- Base of the upright steel frame in a 1.5 m tall robot; it joins the frame to the chassis and lets the whole frame be lifted off.
- Datum: centre of the deck's top face, x sideways, y rearward.
- Below: the deck lies on four posts with M8 threads at x ±120, y ±96 mm.
- Above: four 19 mm square mild steel tubes stand at x ±77, y ±40 mm, joined for good.
- Cable grommets with 44 mm flanges sit in the deck at (0, −134) and (±36, 135). Screw heads start at x ±169.
- Worst load: 70 N m of sideways tilt at the deck; beyond that the robot tips.
- 400 a year, indoors.

The tubes stand inside the posts, so the plate has to carry their load outward to four screws. The 70 N m of tilt gives 70 / 0.24 / 2 = 146 N at each post.

I take 3.04 mm S235, which welds well to the tubes. From a post to the nearest tube corner is 57 mm. The strip between them is about 50 mm wide, so the stress is 146 × 57 / (50 × 3.04² / 6) = 108 MPa, against a yield of 235.

The plate is 268 × 220 mm. The 220 keeps its edges 2 mm clear of the grommets. A window of 100 × 130 mm in the middle and a notch in each side take out metal that carries little, and leave a 45 mm wide band under each pair of tubes. The 9 mm holes give the M8 screws some play for welding distortion. It is laser cut flat, welded, then powder coated with the frame.

CAD program (CadQuery, mm):

```python
"""Frame foot."""

import cadquery as cq

SIDES = (1, -1)  # the robot's left and right
PLATE = 3.04
CLEAR = {3: 3.4, 3.5: 3.9, 4: 4.5, 5: 5.5, 6: 6.6, 8: 9}
POSTS = [(x, y) for x in (-120, 120) for y in (-96, 96)]
MIDDLE = ((0, 0),)


def rounded(size, spots=MIDDLE):
    """Rectangles (width, height, corner radius) on a plane."""
    width, height, radius = size
    return (
        cq.Sketch()
        .push(spots)
        .rect(width, height)
        .reset()
        .vertices()
        .fillet(radius)
    )


def make_frame_foot():
    return (
        cq.Workplane("XY")
        .placeSketch(rounded((2 * POSTS[-1][0] + 28, 2 * POSTS[-1][1] + 28, 14)))
        .extrude(PLATE)
        .faces(">Z")
        .workplane(origin=(0, 0, PLATE))
        .placeSketch(rounded((100, 130, 10)))
        .cutThruAll()
        .placeSketch(rounded((100, 120, 14), spots=[(s * 145, 0) for s in SIDES]))
        .cutThruAll()
        .pushPoints(POSTS)
        .hole(CLEAR[8])
    )


result = make_frame_foot()
```
